The mitre gauge of a disc sander is guided by this part in a table slot 19.3 mm wide, 9.8 mm deep and 468 mm long, open at both ends. Measured along the slot from the gauge's pivot, a 6 mm pin stands at 0 and carries the turning head, an M6 clamping stud enters from above 64 mm behind, and an M4 pointer screw 96 mm behind; none of them reaches more than 8.5 mm below the table's top. The gauge is pushed by hand until its pivot is 20 mm from either end of the table, must stay parallel to the disc there, and lifts out when not in use; production is 1,500 a year.

A stock section nearly fits the slot, so the bar is sawn from 19 x 9.5 mm bright S235 flat and needs no milling. It has 0.3 mm of play at the sides and 0.3 mm below when its top is flush with the table. Zinc plating keeps it from rusting.

The length is 280 mm, with 173 mm ahead of the pivot and 107 mm behind. With the pivot 20 mm from the far end of the table, 127 mm is still in the slot, and the play allows about 0.3 / 127, or 0.14 degrees.

Three holes go straight through, which makes drilling and tapping simple: 5.98 mm for a press fit on the 6 mm pin, then M6 and M4. The pin and screws end above the underside, so they don't drag in the slot.

CAD program (FreeCAD, mm):

```python
"""Mitre bar."""

import FreeCAD as App
import Part
from FreeCAD import Vector

BAR_W = 19
BAR_T = 9.5
BAR_TAIL = -107
BAR_L = 280
KNOB_R = 64
PIN_D = 6
PIN_GRIP = 0.02
INDEX_SCREW_Y = -96

bar = Part.makeBox(BAR_W, BAR_L, BAR_T, Vector(-BAR_W / 2, BAR_TAIL, -BAR_T))
for y, d in ((0, PIN_D - PIN_GRIP), (-KNOB_R, 6), (INDEX_SCREW_Y, 4)):
    bar = bar.cut(Part.makeCylinder(d / 2, BAR_T, Vector(0, y, -BAR_T)))

result = bar
Part.show(result)
```
